Design the rear half of the cover over a motion platform's drives; 400 a year, indoors, no one stands on it.

Datum: centre line, seam with the front half at y = 0, heights from the floor. Flat side covers at x ±293 set the profile: level at 227.5 back to y −226, down at 44° to y −353, then vertical to 65.

It must clear:
- at the seam, an arch and its posts: x ±150 to ±278, back to y −32
- two moving rods at x ±230: ovals 30 wide × 55 long, centred on y −212
- the side frames' corners, 15 mm wide at each edge, which stand out of the slope from y −312 forward.

Threads wait at x ±285.5: M5 at y −206 and −60, on the slope 32 mm above its lower bend, and on the vertical part at height 81; M8 at y −20. It must come off without the front half.

The cover carries no load but must keep its shape across 585 mm, so I use one piece of 1.5 mm DC01 sheet, laser-cut, folded and powder-coated. Two bends, 44° and then 46°, follow the side covers and stiffen the sheet. A moulded or pressed cover would need a large tool for 400 a year.

Each edge stops 0.3 mm short of the side covers and of the seam.

The openings are cut in the flat. Two bays, 42 mm deep and open to the seam, clear the arch and posts, so the sheet can slide back from them once the rods are unbolted. The rods pass through slots 42 mm wide and 79 mm long in the flat, which run over the upper bend onto the slope. Notches 16 mm deep in the side edges let the frame corners through.

On the level top, four 5.5 mm holes and two of 8.5 mm face the threads. A 5.5 mm hole leaves an M5 screw only 0.25 mm each way, and a fold is commonly out by 0.3 mm: round holes on the slope could miss by 0.05 mm and those on the vertical part, after two folds, by 0.35 mm. These four are therefore slots 5.5 mm wide and 7 mm long, running down the sheet, which give 1 mm each way and still lie under a 9.5 mm screw head.

The part in build123d (millimetres):

```python
"""Rear hood. z = 0 is the underside of its level top, 226 mm above the floor; x and y are the brief's."""

import math
from typing import NamedTuple
from build123d import *

UP = (0, 0, 1)
SIDES = (1, -1)  # right, left


class Section(NamedTuple):
    """Stock as it is sawn: w across, h high."""
    kind: str
    w: float
    h: float
    wall: float = 0
    r: float = 0


TUBE_15_30 = Section("box", 15, 30, 2, 3)
TUBE_15_20 = Section("box", 15, 20, 2, 3)
M5_FREE = 5.5
M5_SLOT = 7  # overall length, where a fold can shift the hole
M8_FREE = 8.5
PAIR = 20  # bolts go in pairs, this far to each side
FORK_PLAY = 0.5  # between cheeks that slip over a mate, before coating; their bolts draw them in
ROD_REAR_X = 230
ROD_FRONT_Y = 345
FRAME_IN, FRAME_OUT = 278, 293
FRAME_X = (FRAME_IN + FRAME_OUT) / 2
SILL_Z = 80
RAIL_Z = 216
SILL_UNDER = SILL_Z - TUBE_15_30.h / 2
FRAME_TOP = RAIL_Z + TUBE_15_20.h / 2
TIE_Y = 73
SLEEVE_L = 44
FORK_T = 4
FORK_HALF = (SLEEVE_L + FORK_PLAY) / 2 + FORK_T
FRONT_ROLLER_X = FRAME_IN - FORK_HALF
COVER_T, COVER_GAP = 1.5, 0.3
HOOD_Z, HOOD_UNDER = FRAME_TOP + COVER_T, SILL_UNDER
HOOD_REAR = -353
HOOD_TOP_REAR = -226
REAR_SLOPE = 44
REAR_KNEE_Z = HOOD_Z - (HOOD_TOP_REAR - HOOD_REAR) * math.tan(math.radians(REAR_SLOPE))
REAR_SLANT = math.hypot(HOOD_TOP_REAR - HOOD_REAR, HOOD_Z - REAR_KNEE_Z)
HOOD_SCREW_Y, TIE_SCREW_X = (-206, -60, 77), 125
SKIRT_SCREW_Z = 81
REAR_SLOPE_SCREW = 32
ARCH_WINDOW_X, ARCH_WINDOW_W = 130, 84
REAR_SLOT_W, REAR_SLOT_FROM, REAR_SLOT_TO, FRONT_SLOT_W, FRONT_SLOT_L = 42, -253, -174, 34, 68
GRIP_X, GRIP_Y, GRIP_L, GRIP_W = 120, 348, 90, 28
LUG_WINDOW = (46, 28)
ROLLER_NOTCH_W = 44
ROLLER_NOTCH_Z = 98
LEG_NOTCH_FROM = 53
LUG_SLIT = 32
GAS_Y = 93
GAS_LOW_X = 226


def drills(bores):
    def start(b):
        return Plane(Vector(b.at) - Vector(b.along) * 0.5, z_dir=b.along)

    return [*[Solid.make_cylinder(b.d / 2, b.depth + 1, start(b)) for b in bores],
            *[Solid.make_cone(b.sink / 2 + 0.5, b.sink / 2 - 1, 1.5, start(b)) for b in bores if b.sink]]


class Fold(NamedTuple):
    """The middle of a bend in the flat, from a to b; the flange lies to its left. A positive angle folds up."""
    a: tuple
    b: tuple
    angle: float


class Blank(NamedTuple):
    """Laser-cut sheet. The face that stays flat lies on z = 0; every bend has one thickness as its inside radius."""
    flat: Sketch
    t: float
    folds: list = []
    bores: list = []
    base: tuple = (0, 0)


K_FACTOR = 0.38


def allowance(angle, t):
    return math.radians(abs(angle)) * t * (1 + K_FACTOR)


def deduction(angle, t):
    """From the outer corner of a bend back to its line in the flat."""
    return 2 * t * math.tan(math.radians(abs(angle)) / 2) - allowance(angle, t) / 2


def across_x(y, half, angle):
    way = 1 if y > 0 else -1
    return Fold((-way * half, y), (way * half, y), angle)


def holes(d, spots):
    """Cutters for round holes in a sketch."""
    return [Face(Wire.make_circle(d / 2, Plane((*spot, 0)))) for spot in spots]


def hood_blank(way, top, angle, slant, knee_z, screw):
    """The front (1) or rear (-1) half, from under the arch over the slope to the skirt; on the top, its y is the product's."""
    half, first, second = FRAME_OUT - COVER_GAP, deduction(angle, COVER_T), deduction(90 - angle, COVER_T)
    knee = top + way * (slant - 2 * first)
    skirt = knee - way * 2 * second
    seam, hem = way * COVER_GAP, skirt + way * (knee_z - HOOD_UNDER)
    screws = [(FRAME_X, y) for y in HOOD_SCREW_Y] + [(TIE_SCREW_X, TIE_Y)]
    beyond_folds = (knee - way * screw, skirt + way * (knee_z - SKIRT_SCREW_Z))
    with BuildSketch() as flat:
        with Locations((0, (seam + hem) / 2)):
            Rectangle(2 * half, abs(hem - seam))
        with BuildSketch(mode=Mode.SUBTRACT):
            for side in SIDES:
                with Locations((side * (ARCH_WINDOW_X + FRAME_IN + 0.5) / 2, 0)):
                    SlotOverall(FRAME_IN + 0.5 - ARCH_WINDOW_X, ARCH_WINDOW_W)
                with Locations((side * (FRAME_IN + 0.5 - ARCH_WINDOW_W / 4), 0)):
                    Rectangle(ARCH_WINDOW_W / 2, ARCH_WINDOW_W)
                if way > 0:
                    with Locations((side * GRIP_X, GRIP_Y)):
                        SlotOverall(GRIP_L, GRIP_W)
                    with Locations((side * GAS_LOW_X, GAS_Y - 5)):
                        RectangleRounded(*LUG_WINDOW, 4)
                        Rectangle(LUG_SLIT, GAS_Y - 5, align=(Align.CENTER, Align.MAX))
                    with Locations((side * FRONT_ROLLER_X, hem)):
                        RectangleRounded(ROLLER_NOTCH_W, 2 * (ROLLER_NOTCH_Z - HOOD_UNDER), 2)
                else:
                    with Locations((side * ROD_REAR_X, (REAR_SLOT_FROM + REAR_SLOT_TO) / 2)):
                        SlotOverall(REAR_SLOT_TO - REAR_SLOT_FROM, REAR_SLOT_W, rotation=90)
                    notch = (knee + LEG_NOTCH_FROM, top + 6)
                    with Locations((side * FRAME_OUT, sum(notch) / 2)):
                        RectangleRounded(2 * (TUBE_15_20.w + 1), notch[1] - notch[0], 1)
            if way > 0:
                with Locations(((FRONT_SLOT_L - FRONT_SLOT_W) / 2, ROD_FRONT_Y)):
                    SlotOverall(FRONT_SLOT_L, FRONT_SLOT_W)
        add(holes(M5_FREE, [(side * x, y) for side in SIDES for x, y in screws if way * y > 0]), mode=Mode.SUBTRACT)
        with Locations(*[(side * FRAME_X, y) for side in SIDES for y in beyond_folds]):  # slots down the sheet take up the folds' error
            SlotOverall(M5_SLOT, M5_FREE, rotation=90, mode=Mode.SUBTRACT)
        add(holes(M8_FREE, [(side * FRAME_X, way * PAIR) for side in SIDES]), mode=Mode.SUBTRACT)
    return Blank(flat.sketch, COVER_T, [across_x(top - way * first, half, -angle), across_x(knee - way * second, half, angle - 90)], base=(0, top / 2))


def rear_hood_blank():
    return hood_blank(-1, HOOD_TOP_REAR, REAR_SLOPE, REAR_SLANT, REAR_KNEE_Z, REAR_SLOPE_SCREW)


blank = rear_hood_blank()

t, bends = blank.t, []
for fold in blank.folds:
    a, b, wide = Vector(fold.a), Vector(fold.b), allowance(fold.angle, t)
    frame = Plane(a, x_dir=b - a, z_dir=UP)
    frame = Plane(a - frame.y_dir * wide / 2, x_dir=b - a, z_dir=UP)
    zone = frame * Face(Wire.make_polygon([(0, 0), ((b - a).length, 0), ((b - a).length, wide), (0, wide)]))
    axis = Location((0, 0, 2 * t if fold.angle > 0 else -t))
    move = frame.location * axis * Rot(fold.angle, 0, 0) * axis.inverse() * Pos(0, -wide) * frame.location.inverse()
    bends.append((fold, frame, zone, axis, move))

def carried(face):
    place = Location()
    for fold, frame, zone, axis, move in bends:
        spot = frame.to_local_coords(face.center())
        if spot.Y > allowance(fold.angle, t) and 0 < spot.X < math.dist(fold.a, fold.b):
            place *= move
    return place

flat = blank.flat.face()
parts = [carried(face) * Solid.extrude(face, (0, 0, t)) for face in (flat.cut(*[b[2] for b in bends]) if bends else flat).faces()]
for fold, frame, zone, axis, move in bends:
    for face in (flat & zone).faces():
        box = frame.to_local_coords(face).bounding_box()
        edge = Face(Wire.make_polygon([(box.min.X, 0, 0), (box.max.X, 0, 0), (box.max.X, 0, t), (box.min.X, 0, t)]))
        parts.append(carried(face) * (frame * Solid.revolve(edge, abs(fold.angle), Axis(axis.position, (fold.angle, 0, 0)))))
with BuildPart() as piece:
    add(parts)
    if blank.bores:
        add(drills(blank.bores), mode=Mode.SUBTRACT)

result = piece.part
```
